This is the visible body of a toy quadcopter: it must look like a twin-engined fighter jet, shield four 45 mm propellers, take crashes and stand on the floor, within 280 x 210 x 70 mm and 10 g. With the datum on the floor under the middle of the rotors, the propellers turn 31.5 mm up at (±42, 0) and (0, ±51) mm; a plastic hub of 29 x 48 mm with its top at 28 mm carries the body, with 4 mm wide arms out to the rotors and four 3.6 mm posts at (±10.8, ±14) mm, and a 24 x 34.4 mm cover, its underside at 37.8 mm, clamps it from above, with ears of 3.5 mm radius and 5.2 mm bosses at the posts. A sprung tongue in the cover, 14 mm wide, with its underside at 38.9 mm and its top at 40 mm, carries a 3 mm plunger and an 8 mm wide stop at the cover's middle; when it is pressed, its free end towards the nose dips 1.3 mm. A battery pack hangs under the hub down to 6.75 mm, and 200,000 bodies are made a year.

A body of 10 g that takes crashes calls for foam. Expanded polypropylene springs back after a crash, and 159 cm³ at 55 g/l weighs 8.7 g. Beads are fused in a two-part mould, so the openings have 1° of draft.

At the blades an opening is 51.9 mm across, just over 3.4 mm clear of the tips. The rotors stand 66 mm apart, which leaves about 14 mm of foam between openings. The wing is about 10 mm thick at the root and thins towards the tip.

The seat for the hub lies at 27.7 mm, 0.3 mm lower than the hub's top, so the cover squeezes the foam and it cannot rattle. Wells let the posts through.

Three legs, one under the nose and two behind the side openings, hold the pack off the floor. Fins, dummy engines, canopy and 0.7 mm deep panel lines give the jet's look without further pieces.

CAD program (CadQuery, mm):

```python
"""Foam body."""

import math
import cadquery as cq

ROTOR_X, ROTOR_Y = 42, 51
ARMS = {"front": (ROTOR_Y, -90), "left": (ROTOR_X, 0), "rear": (ROTOR_Y, 90), "right": (ROTOR_X, 180)}  # length, heading
HALF_SPAN, NOSE_Y, TAIL_Y, FIN_TOP = 91.5, -152, 98.5, 60
DECK_Z, BELLY_Z = 39, 23
OPENING_D, FOAM_DRAFT, FOAM_EDGE = 52, 1, 1.2
ROOT_THICK, THINNING = 10.5, 0.042
PLAN = [(8, -98.5, 4), (29.5, -78, 5), (43.5, -43, 4), (HALF_SPAN, -6.5, 5), (HALF_SPAN, 24.5, 3), (82, 34.5, 3),
        (33, 48.5, 5.5), (60.5, 71, 3), (60.5, 96.5, 2.5), (12, 84, 2), (8, 89, 2)]  # right half: x, y, corner radius
CROWN = [(-105, 1.2, 0.24), (-50, 0.4, 0.16), (0, 0, 0.115), (50, 0.5, 0.108), (105, 1.8, 0.108)]  # y, drop of the deck, its fall to the side
BELLY = [(8, -95), (27.3, -76.5), (40.5, -43.5), (32, -24), (22, 0), (31, 27), (29, 39), (13, 45), (12, 83)]
RAMP = [(-62, BELLY_Z), (-86, 31)]  # the belly rises to the nose: y, z
CHINE_Z, SPINE_FOOT = 34, 34.6
NOSE = [(NOSE_Y, 1.2, 33.3, 34.8), (-151, 3.2, 32.4, 35.8), (-148, 4.9, 31.8, 36.6), (-142, 6.5, 31.3, 37), (-132, 8.2, 30.9, 37.2),
        (-120, 9.5, 30.6, 37.3), (-107, 10.5, 30.3, 37.3), (-93, 11, 30, 37)]  # y, half width, bottom, top
SPINE = [(-150, 1.2, 35.4), (-147.5, 3.6, 37.8), (-142, 5.3, 39.6), (-132, 7.2, 41.6), (-119, 8.6, 43), (-104, 9.5, 43.8),
         (-90, 9.5, 43.6), (-80, 8.2, 42.4), (-72, 6, 40.5)]  # y, half width, top
CANOPY_Y, CANOPY_Z, CANOPY, CANOPY_PITCH = -107, 38.7, (29.5, 8.2), 1
FIN_X, FIN_ROOT, FIN_PLINTH = 31.8, 34, 39
FIN_FOOT, FIN_TIP = (9.6, 28.5, 72), (5.6, 45, 65.5)  # thickness, front, back
FLUTES_Y = (50.5, 59.5)
ENGINE_X, ENGINE_Z, COWL, COWL_Y = 11.3, 31.5, (8, 9.2), (68, 90)
NOZZLE = [(6.4, 2.7), (4.8, 5.5), (2.6, 6.6)]  # a quarter of its facets
LEG_TOP, LEG_SOLE = (28, 44, 31, 43), (35.5, 39.5, 34, 38)  # x0, x1, y0, y1
LEG_KNEE = 8
NOSE_LEG_TOP, NOSE_LEG_SOLE = (-4.5, 4.5, -104, -91), (-2.5, 2.5, -100, -94)
GROOVE_W, GROOVE_DEEP = 1.7, 0.7
GROOVES = [
    [(42.3, 25), (42.3, 39.5), (77.2, 30.7), (87, 20.5), (87, 4), (83.8, 0.5), (83.8, -8), (74.5, -15), (64, -11)],
    [(42.3, 29), (77.2, 20.2), (87, 12)], [(53.7, 36.6), (53.7, 26.3)], [(53.7, 31.5), (77.2, 25.4)],
    [(77.2, 30.7), (77.2, 20.2)], [(66, 0), (83.8, 0.5)],
    [(61.5, -15), (61.5, -24), (28.5, -50), (28.5, -40.5), (45, -24.5)],
    [(20, -63), (21.3, -69.5), (15.5, -74), (15.5, -76.5), (21, -80.5), (13.5, -88), (12, -85.5), (12.5, -80), (11.3, -72)],
    [(23, 83.3), (56.8, 91.7), (56.8, 72.5), (42, 60.5)],
    [(39, 81.5), (51.4, 84.6), (51.4, 74), (39, 64), (39, 81.5)],
    [(8, 15), (8, 29)], [(8, -15), (8, -29)]]
NOSE_SEAM = [(0, -138.5), (2, -136), (4.2, -139), (6, -137), (9, -140.5)]
CHINE_SEAM = (7.7, -138.2)  # where that seam runs down the side
HUB_PLAY, SIDE_GAP, PLUNGER_WELL, FOAM_SQUEEZE, TONGUE_ROOM = 0.3, 22, 11, 0.3, 0.6
VENT_DEEP, PIN_VENT_D, CORE_VENT_D = 0.3, 1.6, 7  # the marks that the mould's steam vents leave
PIN_VENTS, RIDGE_VENTS = [(29, -65), (32.5, -29.5), (15, -22), (39, 30.3)], [(5, -20.5)]  # right half
TAIL_VENT, COWL_VENT_Y = (45.2, 76), 82.5
LEG_PANEL = (6.5, 9, 22, 0.6)  # width, from, to, depth
HUB_W = 29
FRAME_TOP = 28
POST_X = 10.8
POST_Y = 14
COVER_W = 24
COVER_L = 34.4
COVER_EAR = 3.5
COVER_Z = 37.8
TONGUE_W = 14
TONGUE_Z = 38.9
TONGUE_T = 1.1
TONGUE_SLIT = 0.8
COVER_BOSS_D = 5.2


def four(x, y):
    return [(x, y), (-x, y), (-x, -y), (x, -y)]


def both_sides(half):
    """Points of the right half, and their mirror images in reverse."""
    return [*half, *[(-x, y) for x, y in reversed(half) if x]]


def polar(length, heading):
    a = math.radians(heading)
    return (length * math.cos(a), length * math.sin(a))


def across(y):
    """The workplane at y in which x runs to the side and z up."""
    return cq.Workplane("XZ", origin=(0, y, 0))


def at(points, tool):
    """Copies of the tool at the points."""
    copies = [tool.val().moved(cq.Location(cq.Vector(x, y, 0))) for x, y in points]
    return cq.Workplane(obj=cq.Compound.makeCompound(copies))


def pin(d, z0, z1, draft=0.0):
    """A round boss or hole, d across at z0 and narrowing towards z1."""
    high = abs(z1 - z0)
    foot, way = cq.Vector(0, 0, z0), cq.Vector(0, 0, z1 - z0)
    if draft:
        solid = cq.Solid.makeCone(d / 2, d / 2 - high * math.tan(math.radians(draft)), high, foot, way)
    else:
        solid = cq.Solid.makeCylinder(d / 2, high, foot, way)
    return cq.Workplane(obj=solid)


def pad(w, l, z0, z1, draft=0.0):
    """A rectangular boss or pocket, w by l at z0 and narrowing towards z1."""
    plane = cq.Plane((0, 0, z0), (1, 0, 0), (0, 0, z1 - z0))
    return cq.Workplane(plane).rect(w, l).extrude(abs(z1 - z0), taper=draft)


def between(rows, count):
    """Rows at even steps on curves that pass through the given ones and never overshoot them."""
    steps = [math.dist(a[:2], b[:2]) for a, b in zip(rows, rows[1:])]
    rates = [[(v - u) / h for u, v in zip(a, b)] for a, b, h in zip(rows, rows[1:], steps)]
    slopes = [rates[0], *([2 * p * q / (p + q) if p * q > 0 else 0 for p, q in zip(a, b)] for a, b in zip(rates, rates[1:])), rates[-1]]
    out = []
    for i in range(count):
        s, k = i * sum(steps) / (count - 1), 0
        while k < len(steps) - 1 and s > steps[k]:
            s, k = s - steps[k], k + 1
        t, h = s / steps[k], steps[k]
        out.append([(1 + 2 * t) * (1 - t) ** 2 * a + t * (1 - t) ** 2 * h * p + t * t * (3 - 2 * t) * b + t * t * (t - 1) * h * q
                    for a, b, p, q in zip(rows[k], rows[k + 1], slopes[k], slopes[k + 1])])
    return out


def arch(half, foot, top, power):
    """Eleven points of a curve over the width of a section; power 2 is an ellipse, 4 is full."""
    turns = [math.radians(a) for a in (0, 8, 22, 45, 68)]
    right = [(half * math.cos(t) ** (2 / power) - 0.03 * abs(top - foot) * math.sin(t) * math.cos(t),
              foot + (top - foot) * math.sin(t) ** (2 / power)) for t in turns]
    return both_sides([*right, (0, top)])


def grooves(paths, width):
    """The plan of panel lines along the paths, on both sides."""
    lines = cq.Sketch()
    for side in (1, -1):
        for path in paths:
            for (x0, y0), (x1, y1) in zip(path, path[1:]):
                dx, dy = side * (x1 - x0), y1 - y0
                lines = lines.push([(side * (x0 + x1) / 2, (y0 + y1) / 2)]).slot(
                    math.hypot(dx, dy), width, math.degrees(math.atan2(dy, dx)))
    return lines.reset().clean()


def wing_blank(lift=0.0):
    """The crowned slab from which wing, strakes and tailplanes are cut."""
    stations = (-100, -65, -35, -15, 0, 15, 35, 65, 100)
    sections = []
    for y, drop, fall in CROWN:
        top = [(x, DECK_Z + lift - drop - fall * (math.hypot(x, 10) - 10)) for x in stations]
        under = [(x, z - ROOT_THICK + THINNING * math.hypot(x, 10)) for x, z in top]
        sections.append(across(y).spline(under).lineTo(*top[-1]).spline(top[::-1]).close().val())
    return cq.Workplane(obj=cq.Solid.makeLoft(sections))


def belly():
    block = cq.Workplane(origin=(0, 0, BELLY_Z)).polyline(both_sides(BELLY)).close().extrude(7.6, taper=-4)
    ramp = (
        cq.Workplane("YZ")
        .polyline([*RAMP, (-110, RAMP[-1][1]), (-110, 10), (RAMP[0][0], 10)])
        .close()
        .extrude(60, both=True)
    )
    return block.cut(ramp)


def spine():
    """The fairing that carries the canopy."""
    sections = [across(y).spline(arch(half, SPINE_FOOT, top, 2.2), parameters=range(11)).close().val()
                for y, half, top in between(SPINE, 22)]
    return cq.Workplane(obj=cq.Solid.makeLoft(sections))


def nose():
    sections = [
        across(y)
        .spline(arch(half, CHINE_Z, top, 3), parameters=range(11))
        .spline(arch(half, CHINE_Z, bottom, 3)[::-1], parameters=range(11))
        .close()
        .val()
        for y, half, bottom, top in between(NOSE, 22)
    ]
    fairing = spine()
    cone = cq.Workplane(obj=cq.Solid.makeLoft(sections)).union(fairing)
    seam = cq.Workplane(origin=(0, 0, CHINE_Z + 3.4)).placeSketch(grooves([NOSE_SEAM], 2)).extrude(12)
    cone = cone.cut(seam.cut(fairing.translate((0, 0, -GROOVE_DEEP))))
    cone = cone.cut(at(both_sides([CHINE_SEAM]), pin(2.4, BELLY_Z, DECK_Z)))
    keel = cq.Plane((0, CANOPY_Y, CANOPY_Z), (0, 1, math.tan(math.radians(CANOPY_PITCH))), (-1, 0, 0))
    canopy = (
        cq.Workplane(keel)
        .ellipseArc(*CANOPY, 0, 180, startAtCurrent=False)
        .close()
        .revolve(360, (0, 0, 0), (1, 0, 0))
    )
    return cone.union(canopy)


def fin():
    """One fin about its own middle plane: a tapered, fluted blade on a low plinth."""
    sections = [cq.Workplane(origin=(0, (front + back) / 2, z)).rect(thick, back - front).val()
                for z, (thick, front, back) in ((FIN_ROOT, FIN_FOOT), (FIN_TOP, FIN_TIP))]
    blade = cq.Workplane(obj=cq.Solid.makeLoft(sections)).edges("not <Z").fillet(1.3)
    for side in (1, -1):
        for y in FLUTES_Y:
            low = cq.Vector(side * (FIN_FOOT[0] / 2 + 0.3), y, FIN_ROOT)
            high = cq.Vector(side * (FIN_TIP[0] / 2 + 0.3), y, FIN_TOP)
            flute = cq.Solid.makeCylinder(1, 25, low + (high - low) * 0.15, high - low)
            blade = blade.cut(cq.Workplane(obj=flute))
    plinth = (
        cq.Workplane(origin=(0, (FIN_FOOT[1] + FIN_FOOT[2]) / 2, FIN_ROOT - 0.5))
        .rect(FIN_FOOT[0] + 0.5 - 2, FIN_FOOT[2] - FIN_FOOT[1] + 0.5 - 2)
        .offset2D(1)
        .extrude(FIN_PLINTH - FIN_ROOT + 0.5, taper=3)
    )
    return blade.union(plinth)


def engine():
    """A dummy engine about its own axis: oval cowl and faceted, slit nozzle."""
    cowl = across(COWL_Y[0]).ellipse(*COWL).extrude(COWL_Y[0] - COWL_Y[1])
    vent = at([(0, COWL_VENT_Y)], pin(CORE_VENT_D, 0, COWL[1] + 1)).cut(cowl.translate((0, 0, -VENT_DEEP)))
    pod = cowl.edges(">Y").fillet(0.8).cut(vent)

    upper, waist = both_sides(NOZZLE), NOZZLE[0][0] + 0.2
    nozzle = (
        across(COWL_Y[1])
        .polyline([(waist, 0), *upper, (-waist, 0), *[(x, -z) for x, z in reversed(upper)]])
        .close()
        .extrude(COWL_Y[1] - TAIL_Y)
    )
    pod = pod.union(nozzle).edges(">Y").chamfer(0.9)
    slit = (
        cq.Workplane("YZ")
        .polyline([(TAIL_Y - 0.5, 0), (TAIL_Y + 0.1, -0.8), (TAIL_Y + 0.1, 0.8)])
        .close()
        .extrude(10, both=True)
    )
    notch = (
        across(COWL_Y[1])
        .polyline([(waist - 0.6, 0), (waist + 0.1, -0.9), (waist + 0.1, 0.9)])
        .close()
        .extrude(COWL_Y[1] - TAIL_Y)
    )
    return pod.cut(slit).cut(notch).cut(notch.mirror("YZ"))


def leg(top, sole):
    """A landing leg shaped like a faired wheel."""
    knee = [s + (t - s) * 0.7 for t, s in zip(top, sole)]
    sections = [
        cq.Workplane(origin=((x0 + x1) / 2, (y0 + y1) / 2, z))
        .rect(x1 - x0 - 2 * 1.5, y1 - y0 - 2 * 1.5)
        .offset2D(1.5)
        .val()
        for z, (x0, x1, y0, y1) in ((0, sole), (LEG_KNEE, knee), (32.5, top))
    ]
    return cq.Workplane(obj=cq.Solid.makeLoft(sections, True))


def rear_leg():
    """With a sunken panel in its outer side."""
    strut, (wide, low, high, deep) = leg(LEG_TOP, LEG_SOLE), LEG_PANEL
    panel = pad(wide, wide, low, high).translate((LEG_TOP[1], sum(LEG_TOP[2:]) / 2, 0))
    return strut.cut(panel.cut(strut.translate((-deep, 0, 0))))


def vent_marks():
    marks = at(both_sides(PIN_VENTS), pin(PIN_VENT_D, DECK_Z - 7, DECK_Z + 1))
    marks = marks.union(at(both_sides([TAIL_VENT]), pin(CORE_VENT_D, DECK_Z - 7, DECK_Z + 1)))
    return marks.cut(wing_blank(-VENT_DEEP))


def wing():
    """The slab cut to its plan, with rounded edges."""
    corners = [cq.Vector(x, y, BELLY_Z - 1) for x, y in both_sides([p[:2] for p in PLAN])]
    plan = cq.Face.makeFromWires(cq.Wire.makePolygon(corners, close=True))
    for x, y, radius in PLAN:
        plan = plan.fillet2D(radius, [v for v in plan.Vertices() if math.hypot(abs(v.X) - x, v.Y - y) < 0.01])
    outline = cq.Solid.extrudeLinear(plan, cq.Vector(0, 0, 20), taper=FOAM_DRAFT)
    blank = wing_blank().intersect(cq.Workplane(obj=outline))
    skins = sorted(blank.faces().vals(), key=lambda f: f.Area())[-2:]
    return blank.newObject(skins).edges().fillet(FOAM_EDGE)


def make_foam_body():
    body = wing()
    panel_lines = cq.Workplane(origin=(0, 0, 28)).placeSketch(grooves(GROOVES, GROOVE_W)).extrude(14)
    body = body.cut(panel_lines.cut(wing_blank(-GROOVE_DEEP)).cut(wing_blank(-5)))
    body = body.cut(vent_marks())
    body = body.union(nose()).union(belly())
    body = body.union(at([(FIN_X, 0), (-FIN_X, 0)], fin()))
    body = body.union(at([(ENGINE_X, 0), (-ENGINE_X, 0)], engine().translate((0, 0, ENGINE_Z))))
    strut = rear_leg()
    body = body.union(strut).union(strut.mirror("YZ")).union(leg(NOSE_LEG_TOP, NOSE_LEG_SOLE))

    # the ridge that continues the cover's tongue, and the cover's recess
    ridge = TONGUE_Z + TONGUE_T - 0.2
    body = body.union(pad(TONGUE_W, 2 * ROTOR_Y - 40, COVER_Z, ridge, 3))
    body = body.cut(at(both_sides(RIDGE_VENTS), pin(PIN_VENT_D, ridge, ridge - VENT_DEEP)))
    recess = (
        cq.Workplane(origin=(0, 0, COVER_Z))
        .rect(COVER_W + 2 * HUB_PLAY, COVER_L + 2 * HUB_PLAY)
        .extrude(3)
        .pushPoints(four(POST_X, POST_Y))
        .circle(COVER_EAR + HUB_PLAY)
        .extrude(3)
    )
    body = body.cut(recess)
    # room for the pressed tongue's tip, and its stop
    room = pad(TONGUE_W + 2 * TONGUE_SLIT, COVER_L / 4 + 2 * HUB_PLAY, COVER_Z, COVER_Z - TONGUE_ROOM, 2)
    body = body.cut(room.translate((0, -3 * COVER_L / 8, 0)))
    body = body.cut(at([polar(*arm) for arm in ARMS.values()], pin(OPENING_D + 0.5, 48, 20, FOAM_DRAFT)))

    # the hub's seat, on which the cover's screws squeeze the foam; the ways of the side arms; the wells for posts and plunger
    seat = FRAME_TOP - FOAM_SQUEEZE
    body = body.cut(pad(HUB_W + 2 * HUB_PLAY + 0.4, ROTOR_Y * 1.4, BELLY_Z - 1, seat, 2))
    body = body.cut(pad(ROTOR_X * 1.2, SIDE_GAP, BELLY_Z - 1, seat, 2))
    body = body.cut(at(four(POST_X, POST_Y), pin(COVER_BOSS_D + 0.6, COVER_Z, seat, FOAM_DRAFT)))
    return body.cut(pin(PLUNGER_WELL, COVER_Z, seat, FOAM_DRAFT))


result = make_foam_body()
```
